We need the rail that joins the two ends of a beach drawing machine. Measure along it from the shoulder in the first end's socket, at 0. The other shoulder is at 1985. Both sockets are 45.4 mm square and 46 deep. A horizontal sleeve, 10 mm in diameter, crosses the rail's axis at 24 and at 1961 and carries the bolt that holds each end.

A carriage runs along the rail on ball bearings 16 mm in diameter and 5 wide. They press on all four sides, 45 mm across, in tracks 16 mm either side of each centre line. The carriage weighs 11 N and may stand anywhere. Keep the sag under 1 mm. Two 3 mm cables with 13.8 x 4.5 plugs must pass through inside, past the sleeves. It works in salt spray, and one person carries the whole machine, so keep it light. One a year.

Bearings on four sides, cables inside and low weight all point to a square tube. I take stock 45 x 45 x 2 in aluminium 6063-T6, which stands salt air and needs only a saw and a drill.

It is cut to 1984, so 0.5 mm is left at each shoulder and the cross bolts set the position. The second moment is (45^4 - 41^4)/12 = 106,000 mm4. With 11 N in the middle and its own 18 N, it sags about 0.45 mm between the sleeves. The mass is 344 mm2 x 1984 mm x 2.7 g/cm3 = 1.8 kg.

The bearings run directly on the outer faces. The inside is 41 mm square, so 15.5 mm stays free above each 10 mm sleeve, and the plugs pass. The sleeve holes are 10.2, drilled through both walls, 1937 apart and 23.5 from the ends.

The model, in CadQuery:

```python
"""Beam, about its middle: y runs along it and z is up. The first socket's shoulder, the brief's 0, is at y = -992.5."""

import cadquery as cq

BEAM = 45
BEAM_WALL = 2
BEAM_L = 1984
CROSS_BOLT_Y = 40  # from the outer face of each end, which lies 16 outside its socket's shoulder
SLEEVE_HOLE = 10.2
PLATE_T = 8
CHAMBER = 8  # behind each end of the beam; the cables leave the tube here
SOCKET_FLOOR = PLATE_T + CHAMBER
END_PLAY = 0.5  # between the beam and the shoulder of each socket; the cross bolts locate it
SPAN = BEAM_L + 2 * (SOCKET_FLOOR + END_PLAY)  # between the outer faces


def beam_holes():
    """Where the holes for the cross bolts' sleeves go in."""
    return [(end * (SPAN / 2 - CROSS_BOLT_Y), 0) for end in (-1, 1)]


sleeve_holes = (
    cq.Workplane("YZ")
    .pushPoints(beam_holes())
    .circle(SLEEVE_HOLE / 2)
    .extrude(BEAM, both=True)
)

beam = (
    cq.Workplane("XZ")
    .rect(BEAM, BEAM)
    .rect(BEAM - 2 * BEAM_WALL, BEAM - 2 * BEAM_WALL)
    .extrude(BEAM_L / 2, both=True)
    .cut(sleeve_holes)
)

result = beam
```
